A robot arm stands on a welded pedestal, which is bolted to a travelling carriage. This is the pedestal's lowest piece.

Datum: the pedestal's upright axis and the deck's top. x runs rearward along the track.

- Below: a steel deck 25 mm thick, which can be tapped. A cable grommet with a flange of 122 mm sits in it on the axis and must stay accessible.
- Above: a square steel column, 300 × 300 × 10 mm, welded on.
- A bracket 60 mm wide leaves the column's front face (−x), with its underside 92 mm above the deck.
- The track drive begins at x = 247 and a pump bracket at y = 253.
- In a hard stop the arm tilts the pedestal with about 3.4 kN m, in any direction.
- The pedestal must come off for service.
- Quantity: 100 a year.

The tilt wants the screws far apart, and the neighbours allow about 247 mm from the axis. So the foot is 490 mm square, with M16 screws 215 mm out at the corners. The worst tilt is over a corner, where one screw carries 3,430 / 0.61 = 5.6 kN, which is little for M16.

A corner screw lies about 100 mm from the column's corner. With the load spread over 200 mm of width, 20 mm plate sees 5,600 × 100 / (200 × 20² / 6) = 42 MPa. The thickness serves stiffness more than strength.

A fifth screw sits in the middle of the rear edge. Its twin in front is left out, because the bracket above leaves little room for a key.

The central hole is 132 mm across, 5 mm clear of the grommet all round. The piece is flat and thick, so it is plasma cut from S235, drilled, welded to the column and painted with it.

The model, in CadQuery:

```python
"""Pedestal foot."""

import cadquery as cq

CLEAR = {3: 3.4, 4: 4.5, 5: 5.5, 6: 6.6, 8: 9, 10: 11, 12: 13.5, 16: 17.5}  # ISO 273, medium

DECK_T = 25
DECK_GROMMET = (102, 112, 122, DECK_T)
FOOT_SIDE, FOOT_T, FOOT_BOLT = 490, 20, 215
FOOT_SCREWS = [(x, y) for x in (-FOOT_BOLT, FOOT_BOLT) for y in (-FOOT_BOLT, FOOT_BOLT)] + [(FOOT_BOLT, 0)]

foot = (
    cq.Workplane("XY")
    .rect(FOOT_SIDE, FOOT_SIDE)
    .extrude(FOOT_T)
    .edges("|Z")
    .fillet(10)
    .cut(cq.Workplane("XY").circle(DECK_GROMMET[2] / 2 + 5).extrude(FOOT_T))
    .cut(cq.Workplane("XY").pushPoints(FOOT_SCREWS).circle(CLEAR[16] / 2).extrude(FOOT_T))
)

result = foot
```
